A feeding cell's welded cabinet has a rail along the top of each side, on which the edge of a 15 mm aluminium deck rests.

- The rail closes the 930 mm gap between two folded corner posts and is welded to both.
- Three M5 x 20 countersunk screws hold the deck down. From the rail's middle they sit at −300, −20 and +440 mm, on a line 20 mm in from the cabinet's side face.
- The deck's underside is the upper limit. The side panel's top edge is 42 mm below it.
- The left rail also takes a welded bracket for two push buttons on its inner face.
- Column, hopper and feeder load one rail with about 800 N; take it at mid-span.
- Dry indoor shop; 240 rails a year.

The rail has to stay straight under 800 N and hold threads in its top face. I take 40 × 40 × 4 mm square tube in S235, sawn to 930 mm. It fits above the side panel, and the screw line falls on its middle.

Held only at its ends, it sees 800 × 930 / 4 = 186 N m. At the thread near mid-span that makes about 35 MPa, and the sag is 0.6 mm.

The thread sets the wall. Each screw comes 5 mm out of the deck, and 4 mm of steel gives it five turns of M5. A 2 mm wall would give two and a half, and would need inserts. The three holes are drilled and tapped after welding, through one jig with the other deck holes, so that weld shrinkage doesn't shift them.

CAD program (CadQuery, mm):

```python
"""Top side rail, from its middle: z runs along it toward the cabinet's rear, and y points up to the deck."""

import cadquery as cq

HALF_D = 515
POST = 50
RAIL = 40
DECK_SCREW_Y = (-450, -20, 440)
SEAM_Y = HALF_D - POST


def tube(width, depth, wall, length):
    outer = cq.Workplane("XY").box(width, depth, length).edges("|Z").fillet(2 * wall)
    inner = cq.Workplane("XY").box(width - 2 * wall, depth - 2 * wall, length).edges("|Z").fillet(wall)
    return outer.cut(inner)


def make_top_side_rail():
    rail = tube(RAIL, RAIL, 4, 2 * SEAM_Y)
    screw_holes = (
        cq.Workplane("XZ", origin=(0, RAIL / 2, 0))
        .pushPoints([(0, y) for y in (-300, *DECK_SCREW_Y[1:])])
        .circle(5 / 2)
        .extrude(4)
    )
    return rail.cut(screw_holes)


result = make_top_side_rail()
```
